- Job: insulate the walls of one slot in a motor core from the coils on both sides, on a 48 V supply.
- Slot: between two teeth 15° apart, each 2.3 mm wide. Shoes' backs at radius 19.15, floor at 24.65 with its corners rounded 0.2, corners behind the shoes sharp, mouth 1.5 mm, length 14.5 ± 0.125 (half a sheet).
- Caps on the teeth's ends: ledges 0.15 mm below the stack's end, from 19.45 to 24.4 mm radius. Skirts below them, flush with the tooth, reach 0.9 mm down; to take them, the tooth is only 1.7 mm wide over its last 1 mm.
- Wire crosses over the stack's end just behind the shoes.
- Winding: the core is opened until the teeth stand parallel at 6.6 mm. A needle then needs 2 mm between the liner's edges.
- Coils leave little room, so the wall must be thin. Heat: 130 °C, briefly 150.
- 230,000 a year, slid in from the end.

Polyester film of 0.1 mm, die cut and folded hot, insulates at 48 V and takes little from the coils. Long life at 130 °C has to be proved.

The film follows floor, flanks and the backs of both shoes, with 0.2 mm corners. Its lips run 1.1 mm from each tooth, 0.5 mm past the shoe's tip, so no bare steel edge faces the wire. With the teeth parallel, 2.1 mm remains between them for the needle.

The ends are stepped. Floor and lips stand 1 mm out of the stack, for distance between wire and steel. The flanks stop 0.25 mm inside it, 0.1 mm short of the caps' ledges, which keep the liner from sliding, and overlap the skirts by 0.65 mm. The fold behind each shoe stands out only 0.25 mm, because the first turn crosses there.

The shortest stack sets the flanks' length: at 14.375 mm its ledges stand 14.075 mm apart. Flanks that stop only 0.2 mm inside the stack measure 14.1, which is 0.025 mm too long, and the caps don't seat. At 14 mm the flanks have 0.075 mm to spare there. On the longest stack, pushed to one end, they still overlap the far skirt by 0.425 mm, and the far folds still stand out 0.025 mm, so the shoes' edges stay covered; folds made to stand out 0.2 mm would end 0.025 mm inside the stack. The near folds stand out 0.35 mm, 0.1 more than their nominal 0.25; a wound sample has to show that the first turn still lies properly over them.

The part in build123d (millimetres):

```python
"""Slot liner. Film folded to the slot's walls; its origin is the middle of the slot's floor."""

from math import cos, radians, tan
from build123d import *

STATOR_BORE = 37.4
STACK_L = 14.5  # held to half a sheet, by measuring each stack and adding or taking off one
SLOTS = 24
SLOT_PITCH = 360 / SLOTS
TOOTH_W = 2.3
SHOE_BACK = 19.15  # from the axis to the back of a tooth's shoe
SLOT_FLOOR = 24.65  # from the axis
SLOT_CORNER = 0.2
LINER_T = 0.1
LINER_LIP = 1.1  # folded behind the shoe, and 0.5 past its tip
LINER_OUT = 1  # lips and floor stand out of the stack
LINER_CORNER_OUT = 0.25  # the fold behind the shoe, which the first turn crosses; covers the shoe's edge on the longest stack
LINER_FLANK_IN = 0.25  # the flanks end on the insulators' skirts, 0.75 past the full-width teeth; clears the ledges on the shortest stack
LINER_FLANK = (19.4, 24.45)  # from and to, along the tooth
LINER_PLAY = 0.05  # to the insulators' ledges, along the tooth


def beside_tooth(along, across):
    """A point given from a tooth's middle line, as seen from the slot that lies on +X beside that tooth."""
    point = Vector(along, -across).rotate(Axis.Z, SLOT_PITCH / 2)
    return point.X, point.Y


def half_width(radius, across):
    """Half of what is left of a slot at that radius, when each tooth takes `across` from its middle line."""
    half = radians(SLOT_PITCH / 2)
    return radius * tan(half) - across / cos(half)


def both_sides(points):
    return [*points, *[(x, -y) for x, y in reversed(points)]]


def slot_wall(tooth_w):
    """A slot's corners at the shoe and at the floor."""
    return [beside_tooth(SHOE_BACK, tooth_w / 2), (SLOT_FLOOR, half_width(SLOT_FLOOR, tooth_w / 2))]


LINER_WALL = both_sides([beside_tooth(SHOE_BACK, TOOTH_W / 2 + LINER_LIP), *slot_wall(TOOTH_W)])

def in_liner(points):
    return [(x - SLOT_FLOOR, y) for x, y in points]

def along_flanks(start, end):
    """The film on both flanks between two places along the teeth, as far out as the folds reach."""
    reach = TOOTH_W / 2 + SLOT_CORNER + LINER_PLAY
    with BuildSketch() as strips:
        Polygon(*in_liner(beside_tooth(*corner) for corner in ((start, 0), (start, reach), (end, reach), (end, 0))), align=None)
        mirror(about=Plane.XZ)
    return strips.sketch

with BuildPart() as liner:
    with BuildSketch():
        with BuildLine():
            FilletPolyline(*in_liner(LINER_WALL), radius=SLOT_CORNER)
            offset(amount=LINER_T, side=Side.RIGHT)
        make_face()
    extrude(amount=STACK_L / 2 + LINER_OUT)
    for start, z in ((STATOR_BORE / 2, LINER_CORNER_OUT), (LINER_FLANK[0], -LINER_FLANK_IN)):
        with BuildSketch(Plane.XY.offset(STACK_L / 2 + z)):
            add(along_flanks(start, LINER_FLANK[1]))
        extrude(amount=2 * LINER_OUT, dir=(0, 0, 1), mode=Mode.SUBTRACT)
    mirror(about=Plane.XY)

result = liner.part
```
